- Top of a small collecting tank, 700 × 700 mm outside, of 3 mm stainless sheet. Datum: its centre; x right, y back.
- Carries an immersion pump of 17 kg at (−120, 120): body up to Ø144 with its floats, flange Ø206, two M8 screws on Ø180 at 45° and 225°.
- Two chip baskets hang side by side, centred on y −208. Each is 310 × 220 mm, with rims 15 mm wider at front and back. A full one slides sideways into the other's place and lifts out.
- A drain pipe of Ø22 enters at (230, 32).
- The tank must be cleaned without taking the pump off.
- Water, chips, rust inhibitor.
- 20 a year.

The lid is really a shelf for the pump and two baskets of wet chips, so I make it of 8 mm 304 plate, flat and laser-cut. At that thickness M8 threads hold six turns in the plate itself, and no nut has to be held from inside the tank.

Both baskets share one opening of 626 × 222 mm. It has no bar in the middle, which lets the full basket slide across on its rims. With both baskets out, an arm and a hose reach the whole tank, so the lid can be welded on for good and needs no seal.

The front edge keeps 31 mm of plate, which still carries the rims. The pump drops through a Ø150 hole that passes its floats as well, and the drain pipe through one of Ø24. The threads are drilled and tapped in a jig after cutting.

The part in CadQuery (millimetres):

```python
"""Lift lid. The origin lies on the floor under the tank's centre: the plate runs from z = 375 to 383."""

import math
import cadquery as cq

LID_T = 8
OUTFALL_X = 2800
FALL = 4.7
LIFT_X, LIFT_Y, LIFT_W, LIFT_H = 2570, 1950, 700, 375

SHELF_DRAIN = (3045, -340)
LIFT_PUMP = (-120, 120)
SHELF_PIPE_L = 2330
BASKET_W = 310
BASKET_L = 220
BASKET_Y = -208

pipe_end = (
    OUTFALL_X - LIFT_X,
    SHELF_DRAIN[1] + SHELF_PIPE_L * math.cos(math.radians(FALL)) - LIFT_Y,
)

basket_opening = (
    cq.Workplane("XY", origin=(0, BASKET_Y, LIFT_H))
    .rect(2 * BASKET_W + 6, BASKET_L + 2)
    .extrude(LID_T)
    .edges("|Z")
    .fillet(6)
)

result = (
    cq.Workplane("XY", origin=(0, 0, LIFT_H))
    .rect(LIFT_W, LIFT_W)
    .extrude(LID_T)
    .edges("|Z")
    .fillet(6)
    .faces(">Z")
    .workplane(origin=(*LIFT_PUMP, 0))
    .hole(150)
    .faces(">Z")
    .workplane(origin=(*LIFT_PUMP, 0))
    .polarArray(180 / 2, 45, 360, 2)
    .hole(8)
    .faces(">Z")
    .workplane(origin=(*pipe_end, 0))
    .hole(24)
    .cut(basket_opening)  # without the baskets, the tank is cleaned through it
)
```
